A moulded HDPE tank for crop spray needs a neck for a bought canister cap. Take the tank's outer face at the opening as zero, upward positive.

The opening is 54 mm, in a 3 mm wall, and the flat around it is 72 mm across. The cap has an S60 x 6 thread and is 22 mm deep inside. A flat gasket, 44 mm inside, 61 mm outside and 2 mm thick, lies against its ceiling, and its skirt is 70 mm wide. The skirt must stay clear of the tank so that fingers get round it.

Operators pour from a can or a hose, many times a day, with gloves on. The joint to the tank has to be tight for good and leave no crevice for old chemicals. We need 200 a year.

To be tight for good the neck should become one with the tank, so it is HDPE too and is spin-welded. At 200 a year it is turned from bar, which needs no mould.

The 66 mm flange, 3 mm thick, has a weld land 6 mm wide all round and still fits the flat. It is flat underneath from the bore to its rim, and the welding jig centres the neck on the opening.

A pilot would centre the neck without a jig, but it would miss the need for a joint without crevices. The weld ends at the edge of the opening, and below it a 53.8 mm pilot would stand 0.1 mm clear of the wall: a gap 3 mm deep all round, open to the tank, where old chemicals stay. Without it, the flange only overhangs the opening by 4 mm, an open step that rinsing reaches.

The bore is 46 mm, for easy pouring. The thread's root is 52.4 mm, which leaves a 3.2 mm wall and a rim just as wide for the gasket to seal on.

The neck is 30 mm high. With the gasket pressed, the cap's skirt ends nearly 10 mm above the tank. The thread starts at 12 mm, above a relief where the tool runs out, and gives about two and a half turns. A 2.5 mm chamfer at the mouth helps the cap to start.

The model, in FreeCAD:

```python
"""Filler neck. Two and a half turns of thread, with a chamfer at the mouth and a relief above the flange.

The flange is flat underneath, so that the weld leaves no crevice; the welding jig centres it."""

import FreeCAD as App
import Part
from FreeCAD import Vector

FILLER_D = 60
FILLER_BORE = 46
FILLER_FLANGE = 66
FILLER_H = 30
NECK_CHAMFER = 2.5
NECK_RELIEF = (52.4, 12)
WELD_FLANGE_T = 3


def profile(*points):
    """Half of a round piece's section, as (radius, z)."""
    corners = [Vector(x, 0, z) for x, z in points]
    return Part.Face(Part.makePolygon(corners + corners[:1]))


r, root, relief = FILLER_D / 2, NECK_RELIEF[0] / 2, NECK_RELIEF[1]
neck = profile(
    (FILLER_BORE / 2, 0), (FILLER_FLANGE / 2, 0), (FILLER_FLANGE / 2, WELD_FLANGE_T),
    (root, WELD_FLANGE_T), (root, relief), (r, relief), (r, FILLER_H - NECK_CHAMFER), (root, FILLER_H), (FILLER_BORE / 2, FILLER_H)
).revolve(Vector(0, 0, 0), Vector(0, 0, 1), 360)

result = neck
Part.show(result)
```
